- Finger knob on the needle of a small air valve, turned through eight turns to set a speed.
- Datum: the knob's underside.
- Needle: knurled brass end, 2.26 mm over the knurl, standing 2.7 mm above a 2.7 mm shoulder at the datum. The joint must take 0.05 N m and need no glue.
- Lock nut below: its top has a recess 6.0 mm across and 0.7 mm deep. The knob must be able to sink into it as the nut is backed off.
- Room above: 9 mm at the valve's fully open position.
- Handled with dry or greasy fingers, indoors.
- 125,000 a year.

At this volume a die-cast zinc knob gets its finger grip from the mould, with no knurling step, and metal holds a press fit on the needle's end.

The base is 5.4 mm across, so it enters the nut's 6.0 mm recess with 0.3 mm to spare all round. The knob is 4 mm high and tapers to 4.8 mm at the top, which is also the draft. Sixteen flutes follow the cone and leave the mould the same way. At the base, 0.05 N m asks for 50 / 5.4 = 9 N from each of two fingers.

The hole is 2.2 mm across, 0.06 mm tight on the knurl. It is 3.0 mm deep for the 2.7 mm end, so the knob's underside seats on the needle's shoulder before the end meets the hole's floor. That leaves 1.0 mm of metal above.

The gate is at the lower rim, away from the visible top, which has a shallow ring. The knob is nickel plated.

CAD program (CadQuery, mm):

```python
"""Knob."""

import cadquery as cq

SMALL_EDGE = 0.15  # lead-in at the mouth of the hole
SHANK_D = 2.2
KNOB_D, KNOB_TOP_D, KNOB_HEIGHT, KNOB_FLUTES, KNOB_FLUTE_D = 5.4, 4.8, 4, 16, 0.55
KNOB_RING_D, KNOB_RING_WIDTH, KNOB_RING_DEPTH = 3.2, 0.4, 0.15
KNOB_HOLE = 3


def half_section(*points):
    """The section of a round piece about Z, from (diameter, z) points."""
    return cq.Workplane("XZ").polyline([(d / 2, z) for d, z in points]).close()


lean = cq.Vector((KNOB_TOP_D - KNOB_D) / 2, 0, KNOB_HEIGHT)
knob = half_section(
    (SHANK_D + 2 * SMALL_EDGE, 0), (KNOB_D, 0), (KNOB_TOP_D, KNOB_HEIGHT), (0, KNOB_HEIGHT),
    (0, KNOB_HOLE), (SHANK_D, KNOB_HOLE), (SHANK_D, SMALL_EDGE),
).revolve(360, (0, 0, 0), (0, 1, 0))

# Finger flutes along the cone
flute = cq.Workplane(cq.Plane(origin=(KNOB_D / 2, 0, 0), normal=lean)).cylinder(
    3 * KNOB_HEIGHT, KNOB_FLUTE_D / 2
)
for i in range(KNOB_FLUTES):
    knob = knob.cut(flute.rotate((0, 0, 0), (0, 0, 1), i * 360 / KNOB_FLUTES))

# Ring in the top face
ring = half_section(
    (KNOB_RING_D - KNOB_RING_WIDTH, KNOB_HEIGHT), (KNOB_RING_D, KNOB_HEIGHT - KNOB_RING_DEPTH),
    (KNOB_RING_D + KNOB_RING_WIDTH, KNOB_HEIGHT),
).revolve(360, (0, 0, 0), (0, 1, 0))

result = knob.cut(ring)
```
